Each end of a track's drive shaft needs its bearing held in a 3 mm side plate. Use the plate's inner face, the side toward the belt pulley, as datum.

The bearing is 15 x 32 x 9 mm. Its inner ring is tight on the turning shaft, and its outer ring stands still. It must lie from 8 mm inside the datum to 1 mm beyond it and be stopped from moving outward. The plate has a 48.2 mm hole and four 5.5 mm holes in a square on a 63 mm circle. On motor ends, a bell with a 48 mm bore sits against the plate's outer face and must be centred on the shaft; its M5 screws come through the plate from outside.

The pulley's face is 11 mm inside the datum. Allow 400 N radially, belt tension included, and 8.6 N m of motor torque. It is splashed with water. Quantity: 800 a year.

The 11 mm between plate and pulley sets the layout. An 8 mm flange on the inside leaves 3 mm of running clearance and still gives the M5 screws a full thread, so no nuts are needed next to the belt.

The part is turned from 6061-T6. A spigot of 47.96 mm, 6 mm long, passes through the plate and stands 3 mm proud, which centres the motor bell on the same axis as the bearing.

The seat is 32.02 mm across and 9 mm deep. The outer ring doesn't turn, so it can slide in by hand; the tight fit belongs on the shaft. A 28 mm bore behind it forms the shoulder that stops the bearing. At 400 N the seat sees only 400 / (32 x 9) = 1.4 MPa, so aluminium is ample. The flange is 74 mm across, which leaves 3 mm of metal outside the threaded holes.

The model, in FreeCAD:

```python
"""Bearing housing."""

import math
import FreeCAD as App
import Part
from FreeCAD import Vector

SLIP = 0.04  # what a shaft or spigot is under its bore
RING_SLIP = 0.02
LEAD = 0.5
B6002 = (15, 32, 9, 20.4)  # 6002-2RS: bore, outside, width, inner ring
HOUSING_D = 74
FLANGE_PCD = 63
FLANGE_T = 8
SPIGOT_D = 48
SPIGOT_L = 6


def chamfered(points):
    """(radius, z) or (radius, z, chamfer) as plain points."""
    result = []
    for k, point in enumerate(points):
        for other in (points[k - 1], points[(k + 1) % len(points)]) if len(point) > 2 else ():
            share = point[2] / math.hypot(other[0] - point[0], other[1] - point[1])
            result.append((point[0] + (other[0] - point[0]) * share, point[1] + (other[1] - point[1]) * share))
        result += [point] * (len(point) == 2)
    return result


def half_section(points):
    corners = [Vector(r, 0, z) for r, z in chamfered(points)]
    return Part.Face(Part.makePolygon(corners + corners[:1]))


def square_pattern(pcd):
    return [(a * pcd / math.sqrt(8), b * pcd / math.sqrt(8)) for a in (-1, 1) for b in (-1, 1)]


EASY_SEAT = (B6002[1] + RING_SLIP) / 2
SEAT_SHOULDER = B6002[1] / 2 - 2
BEARING_HOUSING = [(EASY_SEAT, -FLANGE_T, LEAD), (HOUSING_D / 2, -FLANGE_T, LEAD), (HOUSING_D / 2, 0, LEAD), ((SPIGOT_D - SLIP) / 2, 0), ((SPIGOT_D - SLIP) / 2, SPIGOT_L, LEAD),
                   (SEAT_SHOULDER, SPIGOT_L, LEAD), (SEAT_SHOULDER, B6002[2] - FLANGE_T), (EASY_SEAT, B6002[2] - FLANGE_T)]

housing = half_section(BEARING_HOUSING).revolve(Vector(0, 0, 0), Vector(0, 0, 1), 360)
for x, y in square_pattern(FLANGE_PCD):
    housing = housing.cut(Part.makeCylinder(2.5, FLANGE_T + 2, Vector(x, y, -FLANGE_T - 1)))

result = housing
Part.show(result)
```
